- Job: tie the roots of a spraying drone's four arms together from above; a similar plate lies 50 mm below, face to face.
- Datum: the body's centre. The arms lie at 45° to its sides.
- Arm clamps: on each arm's line, 8 mm thick clamps stand 110 and 152 mm out. Each has a tab on top, 14 mm wide along the clamp and 1.9 mm high, to be located by this plate.
- Bolts: M4, 26 mm to each side of the arm's line at every clamp, with heads on this plate.
- Access: motor plugs 58 mm out on the arms' lines, and a 72 x 48 mm flight controller in the middle, must be reached with the plate bolted down.
- Load: each arm brings 82 N m of upward bending.
- Room: 290 mm wide, 340 mm long, 334 mm across the diagonal faces.
- Dry, inside a closed body. 1,000 a year.

The two plates work as a pair. With 52 mm between their mid-planes, 82 N m becomes about 1.6 kN in the plane of each, so this one can be thin: 2 mm of 6061-T6, laser cut and anodised. No bends or machining are needed.

The outline is an octagon, 280 x 320 mm and 326 mm across the diagonals. Eight slots of 8.25 x 14.25 mm take the clamps' tabs with 0.25 mm of play. They locate the clamps during assembly and pass the force on: 1.6 kN on a tab's 14 x 1.9 mm face is 60 MPa, even if one tab takes it all. Sixteen 4.5 mm holes clear the bolts.

A 216 x 248 mm opening gives access to the plugs and the controller. It leaves 32 mm of plate along the flanks and 36 mm at the ends, and about 10 mm between the inner slots and the opening.

The part in CadQuery (millimetres):

```python
"""Top plate."""

import math
import cadquery as cq

ARM_ANGLES = (-45, 45, 135, 225)  # front right, rear right, rear left, front left
CLEAR = {3: 3.4, 4: 4.5, 5: 5.5, 6: 6.6}
PLATE_X, PLATE_Y, PLATE_DIAGONAL = 140, 160, 163
TOP_T = 2
TOP_OPENING = (108, 124, 96)
CLAMP_RS = (110, 152)
CLAMP_T = 8
CLAMP_BOLT = 26
TAB_W = 14
TAB_PLAY = 0.25


def octagon(half_x, half_y, diagonal, radius):
    reach = diagonal * math.sqrt(2)
    right = [(reach - half_y, -half_y), (half_x, half_x - reach), (half_x, reach - half_x), (reach - half_y, half_y)]
    corners = right + [(-x, -y) for x, y in right]
    return cq.Workplane("XY").polyline(corners).close().extrude(TOP_T).edges("|Z").fillet(radius)


part = octagon(PLATE_X, PLATE_Y, PLATE_DIAGONAL, 6).cut(octagon(*TOP_OPENING, 10))

for angle in ARM_ANGLES:
    arm = cq.Workplane("XY").transformed(rotate=(0, 0, angle))
    tab_slots = (
        arm.pushPoints([(r, 0) for r in CLAMP_RS])
        .rect(CLAMP_T + TAB_PLAY, TAB_W + TAB_PLAY)
        .extrude(TOP_T)
    )
    clamp_bolts = (
        arm.pushPoints([(r, side) for r in CLAMP_RS for side in (-CLAMP_BOLT, CLAMP_BOLT)])
        .circle(CLEAR[4] / 2)
        .extrude(TOP_T)
    )
    part = part.cut(tab_slots).cut(clamp_bolts)

result = part
```
